- The handle of a single-lever mixer tap.
- Datum: the pivot of the cartridge's post, on the tap's axis.
- Post: 8 mm square, ending 27 mm from the pivot. Shut, it leans 12.5 degrees toward the user; it lifts 25 degrees and turns 50 each way.
- Below: a 46 mm housing with its top at height 2, to be matched in width. On it a dome of 21 mm radius about the pivot, cut off at height 13.5 with a 30 mm opening.
- A wall may stand 40 mm behind the axis.
- A soft plug closes the hole of the fixing screw: 7 mm head, 5.4 mm shank and a 6 mm barb that snaps in behind the handle's front wall.
- At most 15 N at the end in use; 70 N when forced. No felt slack; removable for service.
- Wet hands, cleaners; matches chromed parts.
- 50,000 a year.

A long paddle keeps the hand force low, so it reaches 83 mm forward and rises at 8.5 degrees. Die-cast zinc gives this hollow, visible shape in one shot, ready for chrome. The hub is cored to 42.8 mm to clear the dome, and its roof is 2.5 mm thick.

Shut, the skirt hangs 0.8 mm above the housing. Its back would dip about 10 mm on lifting, so it is cut on a 25 degree slant and keeps the same gap at full lift. The hub's top edge then goes back about 35 mm, short of the wall.

Inside, a boss holds an 8.05 mm square socket in line with the post. It leans to the die's pull, so it is milled, with drilled corners for the post's edges. Forced, it sees 70 N x 83 mm = 5.8 N m over about 11 mm. An M5 grub screw through the front takes up the slack. The thick metal round it may be porous, which samples must show.

The model, in CadQuery:

```python
"""Lever."""

import cadquery as cq
from math import cos, pi, radians, sin, tan

EDGE = 0.3  # broken edges
CARTRIDGE_TOP = 35  # height of the collar
CARTRIDGE_H = 57  # height of the lever post's top
CARTRIDGE_POST = 8  # lever post, square
POST_PIVOT = CARTRIDGE_TOP - 5
POST_L = CARTRIDGE_H - POST_PIVOT
LIFT = 25
BODY_D = 46
BODY_TOP = 73
FLOOR_Z = 41
PIVOT_Z = FLOOR_Z + POST_PIVOT
DOME_FOOT = BODY_TOP - PIVOT_Z
SKIRT_Z = DOME_FOOT + 0.8
LEVER_TOP, LEVER_SLOPE, LEVER_L = 37.3, 8.5, 83
LEVER_TAPER, TIP_CORNER, LEVER_ROUND = 5.5, 2, 0.8
TIP_T, UNDER_SLOPE, CHEEK_X, CHEEK_FOOT, THROAT_R, THROAT_BLEND = 4.8, 11, 14, 13, 28, 2
OUTER_DRAFT, INNER_DRAFT = 0.8, 1.2
HUB_BORE, LEVER_WALL, CAST_FILLET = 42.8, 2.5, 1
HOLLOW_FROM, HOLLOW_RIM = 19, 1.7  # recess under the paddle
BOSS_W, BOSS_Z, BOSS_BACK, BOSS_CORNER = 12.5, 14, 3.2, 2.5
WELL_X, WELL_L, WELL_W = 17.2, 6, 8.5
RELIEF_X, RELIEF_L, RELIEF_W = 4.5, 5.4, 4.4
SOCKET = CARTRIDGE_POST + 0.05  # fits the cartridge's 8 mm square post on all four sides
CORNER_HOLE, CORNER_SPAN = 2, 6.8  # clear the post's corners
SCREW_D = 5
SCREW_UP = 23
PLUG_D = 7
PLUG_SEAT = 17.6
PLUG_RECESS, SCREW_CLEAR, CLEAR_L = PLUG_D + 0.4, 5.3, 4
LEAN = LIFT / 2  # of the post, toward the spout, when the tap is shut
POST_PLANE = cq.Plane(cq.Location((0, 0, 0), (0, -LEAN, 0)))
SOCKET_FLOOR = cq.Plane(
    POST_PLANE.toWorldCoords(((CARTRIDGE_POST - SOCKET) / 2, 0, POST_L)), POST_PLANE.xDir, POST_PLANE.zDir
)  # the screw holds the post on the back wall
SCREW_PLANE = cq.Plane(POST_PLANE.zDir * SCREW_UP, cq.Vector(0, -1, 0), POST_PLANE.xDir * -1)  # square to the post's front face
TOP_PLANE = cq.Plane(cq.Location((0, 0, LEVER_TOP), (0, LEVER_SLOPE, 0)))


def beyond(plane, offset=0):
    """A block that covers everything above a plane."""
    return cq.Workplane(plane).workplane(offset=offset).rect(4 * LEVER_L, 4 * LEVER_L).extrude(4 * LEVER_L)


def lever_outline(inset=0):
    """The lever from above: a round back, and straight sides that narrow to the tip."""
    r, a, tip = BODY_D / 2 - inset, radians(LEVER_TAPER), LEVER_L - inset
    x, y, half = -r * sin(a), r * cos(a), r / cos(a) - tip * tan(a)
    t = TIP_CORNER * tan((pi / 2 - a) / 2)  # from the sharp corner to the ends of its arc
    outline = (
        cq.Workplane("XY")
        .moveTo(x, -y)
        .threePointArc((r, 0), (x, y))
        .lineTo(-tip + t * cos(a), half + t * sin(a))
        .tangentArcPoint((-tip, half - t), relative=False)
        .lineTo(-tip, -half + t)
        .tangentArcPoint((-tip + t * cos(a), -half - t * sin(a)), relative=False)
        .close()
    )
    return cq.Sketch().face(outline.val())


def make_lever_outside():
    tall = LEVER_L
    tip_z = LEVER_TOP + LEVER_L * tan(radians(LEVER_SLOPE)) - TIP_T
    under = [(-x, tip_z + (x - LEVER_L) * tan(radians(UNDER_SLOPE))) for x in (CHEEK_X, 2 * LEVER_L)]
    throat = (  # the throat under the paddle
        cq.Workplane("XZ", origin=(0, BODY_D, 0))
        .polyline([(-CHEEK_FOOT, 0), *under, (-2 * LEVER_L, 0)])
        .close()
        .extrude(2 * BODY_D)
        .edges(cq.selectors.NearestToPointSelector((under[0][0], 0, under[0][1])))
        .fillet(THROAT_R)
    )
    front = (  # the round front of the hub
        cq.Workplane("XY", origin=(0, 0, SKIRT_Z))
        .circle(BODY_D / 2)
        .extrude(tall, taper=-OUTER_DRAFT)
        .cut(beyond(TOP_PLANE, -LEVER_WALL))
        .cut(beyond("YZ", -CHEEK_X / 2))
    )
    lever = (
        cq.Workplane("XY", origin=(0, 0, SKIRT_Z))
        .placeSketch(lever_outline())
        .extrude(tall, taper=-OUTER_DRAFT)
        .cut(beyond(TOP_PLANE))
        .cut(throat)
    )
    # the rounds run on from the tip, along the whole rim above and below
    lever = lever.faces("<X").edges("<Z or >Z").fillet(LEVER_ROUND)
    lever = (
        lever.union(front)
        .edges(cq.selectors.NearestToPointSelector((-BODY_D / 2, 0, LEVER_TOP / 2)))
        .fillet(THROAT_BLEND)
    )
    skirt = (
        cq.Workplane(cq.Plane(cq.Location((0, 0, 0), (0, -LIFT, 0))))
        .workplane(offset=SKIRT_Z)
        .rect(4 * LEVER_L, 4 * LEVER_L)
        .extrude(-2 * LEVER_L)
    )
    return lever.cut(skirt)  # the back clears the housing at full lift


def rounded_rect(length, width, corner):
    return cq.Sketch().rect(length, width).vertices().fillet(corner).reset()


def core_pin(length, width, corner, height, draft):
    loss = 2 * height * tan(radians(draft))
    foot = rounded_rect(length, width, corner)
    top = rounded_rect(length - loss, width - loss, corner)
    return cq.Workplane("XY").placeSketch(foot, top.moved(cq.Location((0, 0, height)))).loft(ruled=True)


def hollow_section(z):
    lean = (z - BOSS_Z) * tan(radians(INNER_DRAFT))
    return (
        lever_outline(HOLLOW_RIM + lean)
        .push([(BODY_D - HOLLOW_FROM - lean, 0)])
        .rect(2 * BODY_D, 2 * BODY_D, mode="s")
        .reset()
        .circle(BODY_D / 2 + EDGE + lean, mode="s")
        .reset()
        .vertices(">X")
        .fillet(1.5 * CAST_FILLET)
        .reset()
        .moved(cq.Location((0, 0, z)))
    )


def make_lever_casting():
    tall, ceiling = LEVER_L, beyond(TOP_PLANE, -LEVER_WALL)
    boss = (
        cq.Workplane("XY", origin=(BOSS_BACK - BODY_D / 2, 0, BOSS_Z))
        .placeSketch(rounded_rect(BODY_D, BOSS_W, BOSS_CORNER))
        .extrude(tall, taper=-INNER_DRAFT)
    )
    # a well between plug and screw
    well = core_pin(WELL_L, WELL_W, CAST_FILLET, LEVER_TOP, INNER_DRAFT).translate((-WELL_X, 0, BOSS_Z))
    # a core lightens the boss where the socket is cut
    relief = core_pin(RELIEF_L, RELIEF_W, CAST_FILLET, LEVER_TOP, INNER_DRAFT).translate((-RELIEF_X, 0, BOSS_Z))
    hub = (  # hollow hub, less the boss that ties the socket to its front
        cq.Workplane("XY")
        .circle(HUB_BORE / 2)
        .extrude(tall, taper=INNER_DRAFT)
        .cut(boss)
        .edges()
        .filter(lambda e: e.Length() > LEVER_TOP and e.Center().x < -CHEEK_FOOT)
        .fillet(CAST_FILLET)
        .union(well)
        .union(relief)
        .cut(ceiling)
        .faces(cq.selectors.ParallelDirSelector(TOP_PLANE.zDir))
        .edges()
        .fillet(CAST_FILLET / 2)
    )
    hollow = (  # recess under the paddle
        cq.Workplane("XY")
        .placeSketch(hollow_section(BOSS_Z), hollow_section(tall))
        .loft(ruled=True)
        .cut(ceiling)
        .faces(">Z")
        .edges()
        .fillet(CAST_FILLET)
    )
    return make_lever_outside().cut(hub).cut(hollow)


socket = (  # square socket in line with the post, whose top seats on its floor
    cq.Workplane(SOCKET_FLOOR)
    .rect(SOCKET, SOCKET)
    .extrude(-POST_L)
    .union(
        cq.Workplane(SOCKET_FLOOR)
        .rarray(CORNER_SPAN, CORNER_SPAN, 2, 2)
        .circle(CORNER_HOLE / 2)
        .extrude(-POST_L)
    )
)
screw = (
    cq.Workplane(SCREW_PLANE)
    .circle(SCREW_D / 2)
    .extrude(PLUG_SEAT)
    .union(cq.Workplane(SCREW_PLANE).workplane(offset=PLUG_SEAT - CLEAR_L).circle(SCREW_CLEAR / 2).extrude(CLEAR_L))
    .union(cq.Workplane(SCREW_PLANE).workplane(offset=PLUG_SEAT).circle(PLUG_RECESS / 2).extrude(PLUG_D))
)

result = make_lever_casting().cut(socket).cut(screw)
```
